Please design the visible cover over the cable drum of a bicycle twist shifter. Heights are from the twist grip's inboard rim, which turns below the cover and must not touch it.

The housing under it is a cone of 24.2 mm radius at 0.8 mm, leaning in 14 degrees up to 10 mm, then bevelled in to a flat roof of 19.2 mm radius at 12.7 mm. A 25.4 mm tube rises from the roof. A clamp ring, 36 mm across, sits round the tube with its foot at 13.7 mm; its lug is 24 mm wide, reaches 20.5 mm to the back, and needs a hex key from the arm's side.

The housing's arm, 10.6 mm wide but for a visible skin along its underside, 2 mm thick and 13 mm wide, rises to a cable adjuster 39.1 mm out and 18.6 mm to the front, at 22.6 mm height, leaning out 22 degrees. The adjuster has a 6 mm stem and an 11.8 mm foot. It may be knocked sideways with 100 N. Rain, mud and sun; 50,000 a year.

Ring and adjuster already trap this part, so it needs no fasteners. A 1 mm floor lies between the housing's roof and the clamp ring, and the adjuster's leaning stem, which passes through the arm's end, keeps that from lifting.

It is an injection moulding in PA6-GF30, which helps the housing's arm to bear a knock, and it is painted for looks and sun. The shell is 1.1 mm thick and open toward the grip. Its skirt leans 14 degrees with the housing, so it leaves the mould easily.

The crown rises round the ring and is cored out from below, because a solid crown would sink. That leaves 1.5 mm of height over the core, and up to 2.2 mm toward the arm, where the crown is highest. An opening clears the lug and leaves 12 mm beside it for the key. A 3 mm blend joins arm and skirt, where a knock would otherwise find a sharp corner. The stem's hole is a 7.3 x 6.4 mm slot: it is moulded straight along the draw, while the stem passes through it at an angle.

CAD program (FreeCAD, mm):

```python
"""Cover. z runs up the tube's axis from 0.5 mm above the grip's rim, so heights from the rim are z + 0.5; x is out, y to the back."""

from math import cos, radians, sin, tan
import FreeCAD as App
import Part
from FreeCAD import Vector

DRAFT = 0.6
SLOPE = tan(radians(DRAFT))
PLAY = 0.1
GAP = 0.3
RING_H = 8
RING_PARTING = 2
INNER_RING = (16.8, 18, 15.5)
INNER_BORE_R = 12.75
INNER_SEAT_R = INNER_BORE_R - PLAY / 2
LUG_W = 24
LUG_Y = 20.5
COVER_Z, COVER_R, COVER_LEAN, COVER_WALL = 0.3, 25.4, 14, 1.1
CROWN_BEVEL, CROWN_SHIFT, CROWN_Z, CROWN_TILT = ((34.5, 0), (16.5, 20)), 2.5, 16.4, 4
RING_Z = 13.2
ROOF_Z = 12.2
ROOF_R = 19.3
EAVES_Z = 9.6
CORED, CORED_Z, CROWN_WALL = (-140, 25), 15.6, 1.5  # the crown is cored out between these angles
KEY_ROOM, LUG_ROOM_Y = 12, 11.2  # beside the clamp lug, for the hex key
ARM_END, ARM_LEAN, ARM_RISE, ARM_HALF = (39.1, 22.1), 22, 34, 6.1
ARM_FOOT_X, ARM_UNDER, ARM_ELBOW_R, ARM_W, ARM_EDGE_R, ARM_BLEND, ARM_SKIN = 28.4, 30, 7, 13, 4.5, 3, 2
FACET_X, FACET_ANGLE, FACET_LEAN = 41, 10, 2  # a facet on each side narrows the arm's tip toward the knob
WIND_R = 18.6
STEM_D = 6


def polar(r, angle, z=0):
    return Vector(r * cos(radians(angle)), r * sin(radians(angle)), z)


def polygon_face(points):
    return Part.Face(Part.makePolygon(points + points[:1]))


def turned(*points, start=90, angle=360):
    """A solid of revolution about z, from (radius, height) corners."""
    profile = polygon_face([Vector(r, 0, z) for r, z in points])
    profile = profile.rotated(Vector(0, 0, 0), Vector(0, 0, 1), start)
    return profile.revolve(Vector(0, 0, 0), Vector(0, 0, 1), angle)


def beyond(origin, normal):
    """A block that fills the space on the far side of a plane."""
    block = Part.makeBox(200, 200, 100, Vector(-100, -100, 0))
    block.Placement = App.Placement(origin, App.Rotation(Vector(0, 0, 1), normal))
    return block


def cone_r(z, inset=0):
    """Radius of the cover's skirt at a height, or of a wall inside it."""
    return COVER_R - inset - (z - COVER_Z) * tan(radians(COVER_LEAN))


def arm_corners(top=0, under=0, end=0):
    """The arm's side view, moved in from its top, its underside and its end: heel, tip, tip, elbow, foot."""
    def meet(p, a, q, b):
        along, normal = polar(1, a), polar(1, b + 90)
        return p + along * ((q - p).dot(normal) / along.dot(normal))
    tip, across, low = Vector(*ARM_END), polar(ARM_HALF, -ARM_LEAN), Vector(0, -4, 0)
    lines = [(low, 0), (tip - across + polar(top, ARM_RISE - 90), ARM_RISE), (tip - polar(end, 90 - ARM_LEAN), -ARM_LEAN),
             (tip + across - polar(under, -ARM_LEAN), 90 - ARM_LEAN),
             (Vector(ARM_FOOT_X, COVER_Z, 0) + polar(under, ARM_UNDER + 90), ARM_UNDER)]
    return [meet(*a, *b) for a, b in zip(lines, lines[1:] + lines[:1])]


def arm_slab(width, top=0, under=0, end=0):
    corners = [(p.x, p.y) for p in arm_corners(top, under, end)]
    elbow = Vector(corners[3][0], -WIND_R, corners[3][1])
    side = polygon_face([Vector(x, -WIND_R - width / 2, z) for x, z in corners])
    slab = side.extrude(Vector(0, width, 0))
    edge = min(slab.Edges, key=lambda e: e.CenterOfMass.distanceToPoint(elbow))
    return slab.makeFillet(ARM_ELBOW_R - under, [edge])


def arm_body(inset=0):
    """The arm with its rounded edges, or the room inside it."""
    half = ARM_W / 2 - inset
    section = polygon_face([Vector(-60, side * (half - z * SLOPE) - WIND_R, z)
                            for side, z in ((1, -5), (1, 30), (-1, 30), (-1, -5))]).extrude(Vector(120, 0, 0))
    arm = arm_slab(2 * ARM_W, top=inset, end=inset).common(section)
    upper = sorted(arm.Edges, key=lambda e: e.Length)[-2:]  # the two long edges of the top
    arm = arm.makeFillet(ARM_EDGE_R - inset, upper)
    if not inset:
        # the edges along both sides of the underside, not those across it
        lower = [e for e in arm.Edges
                 if abs(e.CenterOfMass.y + WIND_R) > 1
                 and e.CenterOfMass.x > ARM_FOOT_X - 3 and e.CenterOfMass.z < ARM_END[1] - 4]
        arm = arm.makeFillet(ARM_SKIN - 2 * PLAY, lower)
    for side in (-1, 1):
        facing = polar(1, side * (90 - FACET_ANGLE), tan(radians(FACET_LEAN)))
        arm = arm.cut(beyond(Vector(FACET_X, side * half - WIND_R, 0), facing))
    return arm


def arm_skin(play=0):
    """The band along the arm's underside that belongs to the housing."""
    band = arm_slab(ARM_W + 2 * PLAY, under=-ARM_SKIN, end=COVER_WALL + PLAY - 2 * play)
    return band.cut(arm_slab(2 * ARM_W, top=-ARM_SKIN, under=ARM_SKIN + play, end=-ARM_SKIN))


def crown():
    """What bounds the cover's top: the skirt is bevelled off centre and rises toward the arm."""
    tilt = radians(CROWN_TILT)
    bevelled = turned((0, 0), *CROWN_BEVEL, (0, CROWN_BEVEL[1][1])).translated(Vector(CROWN_SHIFT, 0, 0))
    return bevelled.cut(beyond(Vector(0, 0, CROWN_Z), Vector(-sin(tilt), 0, cos(tilt))))


def crown_core():
    """The groove that takes the thickness out of the cover's crown."""
    inset, low, high = COVER_WALL + PLAY, EAVES_Z - 0.4, CORED_Z
    groove = turned((ROOF_R - PLAY, low), (cone_r(low, inset), low), (cone_r(high, inset), high), (ROOF_R, high),
                    start=CORED[0], angle=CORED[1] - CORED[0])
    return groove.common(crown().translated(Vector(0, 0, -CROWN_WALL)))


top, hole = CROWN_BEVEL[1][1], INNER_SEAT_R + 0.25

# the skirt and the arm, blended where they meet
cover = turned((0, -10), (cone_r(-10), -10), (cone_r(25), 25), (0, 25)).fuse(arm_body())
blend = [e for f in cover.Faces if isinstance(f.Surface, Part.Cone)
         for e in f.Edges if e.CenterOfMass.y < -1]
cover = cover.makeFillet(ARM_BLEND, blend)

cover = (
    cover
    .cut(turned((0, 5), (cone_r(5, -GAP), 5), (cone_r(26, -GAP), 26), (0, 26)).cut(crown()))
    .cut(beyond(Vector(0, 0, COVER_Z + GAP / 2), Vector(0, 0, -1)))
    .cut(turned((0, COVER_Z), (cone_r(COVER_Z, COVER_WALL), COVER_Z), (cone_r(EAVES_Z, COVER_WALL), EAVES_Z), (ROOF_R, ROOF_Z),
                (hole, ROOF_Z), (hole, RING_Z), (INNER_RING[0] + GAP, RING_Z), (INNER_RING[1] + GAP, RING_Z + RING_PARTING),
                (INNER_RING[1] + GAP + PLAY, top), (0, top)))
    .cut(arm_body(COVER_WALL))
    .cut(arm_skin(PLAY / 2))
    .cut(crown_core())
)


def lug_outline(height):
    """The lug room's outline at a height above its floor; it widens by 2 degrees, around corners of radius 1."""
    x, y = (LUG_W + KEY_ROOM + 1) / 2 - 1, LUG_Y / 2 - 1
    corners = [Vector(KEY_ROOM / 2 + i * x, LUG_ROOM_Y + LUG_Y / 2 + j * y, RING_Z + height)
               for i, j in ((-1, -1), (1, -1), (1, 1), (-1, 1))]
    return polygon_face(corners).makeOffset2D(1 + height * tan(radians(2))).Wires[0]


# room for the clamp lug and its key
lug_room = Part.makeLoft([lug_outline(0), lug_outline(RING_H)], True, True)

# the adjuster's stem passes here
slot_r = (STEM_D + 0.4) / 2
slot_x = (STEM_D + 1.3) / 2 - slot_r
slot = Part.Wire([
    Part.LineSegment(Vector(-slot_x, -slot_r, 0), Vector(slot_x, -slot_r, 0)).toShape(),
    Part.Arc(Vector(slot_x, -slot_r, 0), Vector(slot_x + slot_r, 0, 0), Vector(slot_x, slot_r, 0)).toShape(),
    Part.LineSegment(Vector(slot_x, slot_r, 0), Vector(-slot_x, slot_r, 0)).toShape(),
    Part.Arc(Vector(-slot_x, slot_r, 0), Vector(-slot_x - slot_r, 0, 0), Vector(-slot_x, -slot_r, 0)).toShape(),
])
stem_slot = Part.Face(slot).extrude(Vector(0, 0, 8)).translated(Vector(ARM_END[0] - 0.2, -WIND_R, ARM_END[1] - 4))

result = cover.cut(lug_room).cut(stem_slot).removeSplitter()
Part.show(result)
```
